This piece shuts the motor bay of a tracked screed machine against sand from below, from behind and low down in front.

- Datum: floor z = 0, middle x = 0, chassis rear face y = 0, y forward.
- It fits two upright side plates, 10 mm thick, with outer faces at x = ±128 and inner faces at ±118. Their lower edges lie at z = 14; these and the rear edges can be tapped. The corners between them are rounded to 3 mm.
- Outside each side plate runs a track belt, with its inner edge at x = ±130. It can wander 1 mm to either side, and at about y = 25 it rises past the plates' lower edges.
- A skirt from the deck above covers the rear down to z = 205.
- Motors in the bay reach down to z = 17, between y = 38 and 110; their gear cases, against the side plates, reach down to z = 14.4.
- Ahead of the bay a motor lead moves up and down; it comes back as far as y = 193. Other leads enter the bay from the front, above z = 100.
- Load: its own weight, thrown sand and light knocks. Nothing may hang lower than z = 5.
- It comes off for repairs. 150 a year.

Three closed sides and almost no load call for one bent sheet: 2 mm aluminium 5052, which bends cold to an inside radius of 2 mm. It is laser-cut, bent twice and tumbled to take off sharp edges.

The floor lies against the side plates' lower edges, from z = 12 to 14, which leaves 3 mm under the motors and 0.4 mm under their gear cases. The floor and the rear wall are 256 mm wide, flush with the plates' outer faces. A floor that runs 1 mm past each plate is too wide: a track belt that wanders inward by 1 mm touches its edge, and if the pan also sits 0.5 mm to one side, the two overlap by 0.5 mm. The flush floor leaves the belt at least 0.5 mm, and the joint is still covered. Beside the screw holes 1.7 mm of sheet remains, enough for so light a load. The rear wall rises to z = 204 and ends 1 mm below the deck's skirt.

In front, a lip 235 mm wide stands between the side plates with 0.5 mm at each side. It rises to z = 70, which stops sand pushed along the floor and leaves the leads' way open. It stands 28 mm behind the moving lead.

Eight 6.6 mm holes take M5 screws into the plates' edges, four below and four behind. The 1.6 mm of play absorbs the bend's error between the two faces.

CAD program (build123d, mm):

```python
"""Pan. Here y runs rearward, and the chassis rear face is at y = 510; the floor is at z = 0 and the middle at x = 0, as in the brief."""

from build123d import *

DOWN = (0, 0, -1)
AFT = (0, 1, 0)
HANDS = (-1, 1)  # left, right
BASE = (Align.CENTER, Align.CENTER, Align.MIN)
CUT = Mode.SUBTRACT
CLEAR = {3: 3.4, 4: 4.5, 5: 5.5, 6: 6.6, 8: 9}  # ISO 273 medium
SIDE_X, WALL_T = 118, 10
SIDE_OUT, SIDE_MID = SIDE_X + WALL_T, SIDE_X + WALL_T / 2
SILL_Z = 14
CHASSIS_REAR = 510
DECK_T = 2
DECK_SKIRT = 205
PAN_Y, PAN_LIP, PAN_YS, PAN_ZS = 350, 70, (365, 490), (50, 190)


def on(point, way):
    """A place whose z axis points that way."""
    return Location(Plane(point, z_dir=way))


def holes(points, facing, d, depth):
    """Plain holes in a face that looks toward facing; a thread is drawn at its major diameter."""
    with Locations(*[on(p, -Vector(facing)) for p in points]):
        Cylinder(d / 2, depth, align=BASE, mode=CUT)


def folded(points, t, plane):
    """The section of sheet bent along these mid-thickness points, with an inside radius of t."""
    with BuildSketch(plane) as sketch:
        with BuildLine():
            FilletPolyline(*points, radius=1.5 * t)
            offset(amount=t / 2, side=Side.BOTH, kind=Kind.INTERSECTION)
        make_face()
        for end, near in ((points[0], points[1]), (points[-1], points[-2])):  # square ends
            way = (Vector(end) - Vector(near)).normalized()
            with Locations(Vector(end) + way * t):
                Rectangle(2 * t, 2 * t, mode=CUT)
    return sketch.sketch


t = DECK_T
z, root = SILL_Z - t / 2, PAN_Y + 2 * t
with BuildPart() as pan:
    extrude(folded([(root, z), (CHASSIS_REAR + t / 2, z), (CHASSIS_REAR + t / 2, DECK_SKIRT - 1)], t, Plane.YZ), SIDE_OUT, both=True)  # flush with the side plates, clear of the track belts
    extrude(folded([(PAN_Y - 2 * t, PAN_LIP), (PAN_Y - 2 * t, z), (root + t, z)], t, Plane.YZ), SIDE_X - 0.5, both=True)
    holes([(h * SIDE_MID, y, SILL_Z - t) for h in HANDS for y in PAN_YS], DOWN, CLEAR[6], t)
    holes([(h * SIDE_MID, CHASSIS_REAR + t, z) for h in HANDS for z in PAN_ZS], AFT, CLEAR[6], t)

result = pan.part
```
